A bed robot finds the mattress edge with infrared pairs that look down through its belly. This piece surrounds one pair at the side. Heights are from the belly's face, distances from the robot's axis.

Emitter and receiver, each 3.4 mm thick in its sleeve, hang from a board above, 3 mm to either side of the centre line at 67.8 mm. Their tips end 1 mm above the belly's face and may be 0.4 mm out of place. No stray light may pass between them inside.

The chassis has a recess 15.2 wide and 1.1 deep, from 61.5 mm outward; the rim leaves room to 74.1. Behind it is a room 11.7 wide and 3.2 high, from 63.5 to 72.4 mm. Three posts of the chassis, which is white PC-ABS, come down through the piece: 1.7 x 2.9 mm midway between the elements, and 1.9 x 2.8 mm at 6.85 mm to each side, 68.8 mm out.

Bedding rubs over it. Two per robot, 100,000 a year.

Stray light decides the material: black ABS that stops infrared, injection moulded and bonded into the recess.

A face plate 15 mm wide and 1.1 mm thick fills the recess level with the belly, so cloth slides over it. Behind it a box of 11.6 x 8.4 mm surrounds both elements. Each looks out through its own pocket, 3.6 x 6.2 mm, under a 1.1 mm roof. The 4.3 mm bores leave 0.45 mm round each sleeve, which covers the 0.4 mm of scatter.

The web between the pockets is 2.4 mm wide. It is open in the middle for the chassis post, which fills most of the break but, being white, lets some infrared through; the elements' sleeves have to stop that and what passes beside the post. They end at the tips, though, so in the last 1 mm above the belly's face some stray light still passes, and the need is missed. The middle post must be painted with carbon black before the piece is bonded in, and the gaps between post and web filled with black glue. Notches in the plate's two sides pass the outer posts.

Pockets, bores and notches all run straight up and down, so the mould needs no slides.

CAD program (build123d, mm):

```python
"""Side sensor holder."""

from build123d import *

BELLY = 17  # underside of chassis and rim ring above the floor
GAP = 0.1  # round the pieces that are set into the housing
CASTER_Y = -48.7
FORK_R = 11.2
EDGE_ANGLES = (0, -60, 60)
EDGE_W, EDGE_OUT, EDGE_IN, EDGE_T = 15, 73.7, 61.6, 1.1
EDGE_EAR_X, EDGE_EAR_Y, EDGE_EAR_R = 10.7, 61.8, 2.9
EYE_X, EYE_R, EYE_POCKET, EYE_BOX, EYE_BOX_TOP = 3, 67.8, (3.6, 6.2), (11.6, 8.4), 20.2
POST_SIZE = (1.7, 2.8)
POST_X = 6.85
POST_R = 68.8
POST_ROOT = (POST_SIZE[0], POST_SIZE[1] + 0.1)  # of the middle post
LED_D = 3
SLEEVE_T = 0.2
EYE_BORE = LED_D + 2 * SLEEVE_T + 0.9  # room for the scatter of board, chassis and holder
UP = (Align.CENTER, Align.CENTER, Align.MIN)
CUT = Mode.SUBTRACT


def pad(sketch, z0, z1, taper=0, mode=Mode.ADD):
    """Extrudes a plan from z0 to z1; it narrows on its way by the taper."""
    faces = [Pos(0, 0, z0) * (face if face.normal_at().Z > 0 else -face) for face in sketch.faces()]
    if taper and z1 < z0:
        mirror(extrude(faces, amount=z0 - z1, taper=taper, mode=Mode.PRIVATE), Plane.XY.offset(z0), mode=mode)
    else:
        extrude(faces, amount=z1 - z0, taper=taper, mode=mode)


def holes(places, z0, z1, d):
    with Locations(*[(x, y, min(z0, z1)) for x, y in places]):
        Cylinder(d / 2, abs(z1 - z0), align=UP, mode=CUT)


def rectangles(places, width, length, corner=0):
    with BuildSketch() as plan:
        with Locations(*places):
            RectangleRounded(width, length, corner) if corner else Rectangle(width, length)
    return plan.sketch


def edge_sensor_plan(angle, grow=0):
    """Outline of an edge sensor's holder; the one ahead has ears round the caster."""
    with BuildSketch() as plan:
        if angle:
            with Locations((0, -EDGE_IN + grow)):
                RectangleRounded(EDGE_W + 2 * grow, 20, 3.5 + grow, align=(Align.CENTER, Align.MAX))
        else:
            with Locations((0, -EDGE_EAR_Y)):
                Rectangle(EDGE_W + 2 * grow, 20, align=(Align.CENTER, Align.MAX))
                SlotCenterToCenter(2 * EDGE_EAR_X, 2 * (EDGE_EAR_R + grow))
            with Locations((0, CASTER_Y)):
                Circle(FORK_R + 1.8 - grow, mode=CUT)
            fillet([v for v in plan.vertices() if abs(abs(v.X) - EDGE_W / 2 - grow) < 0.01 and -70 < v.Y < -EDGE_EAR_Y], 2 - grow)
            fillet([v for v in plan.vertices() if abs(v.X) < EDGE_EAR_X - 0.5 and v.Y > -EDGE_EAR_Y], 3 + grow)
        Circle(EDGE_OUT + grow, mode=Mode.INTERSECT)
    return Rot(0, 0, angle) * plan.sketch


angle = EDGE_ANGLES[2]

eyes = [(-EYE_X, -EYE_R), (EYE_X, -EYE_R)]
with BuildPart() as holder:
    pad(Rot(0, 0, -angle) * edge_sensor_plan(angle), BELLY, BELLY + EDGE_T)
    pad(rectangles([(0, -EYE_R)], *EYE_BOX, 0.5), BELLY + EDGE_T, EYE_BOX_TOP)
    pad(rectangles(eyes, *EYE_POCKET), BELLY, EYE_BOX_TOP - EDGE_T, mode=CUT)
    holes(eyes, BELLY, EYE_BOX_TOP, EYE_BORE)
    pad(rectangles([(0, -EYE_R)], 2 * EYE_X, POST_ROOT[1] + 2 * GAP), BELLY, EYE_BOX_TOP, mode=CUT)
    pad(rectangles([(x * (POST_X + 0.5), -POST_R) for x in (-1, 1)], POST_SIZE[0] + 1.4, POST_SIZE[1] + 2 * GAP, 0.5), BELLY, BELLY + EDGE_T, mode=CUT)

result = holder.part
```
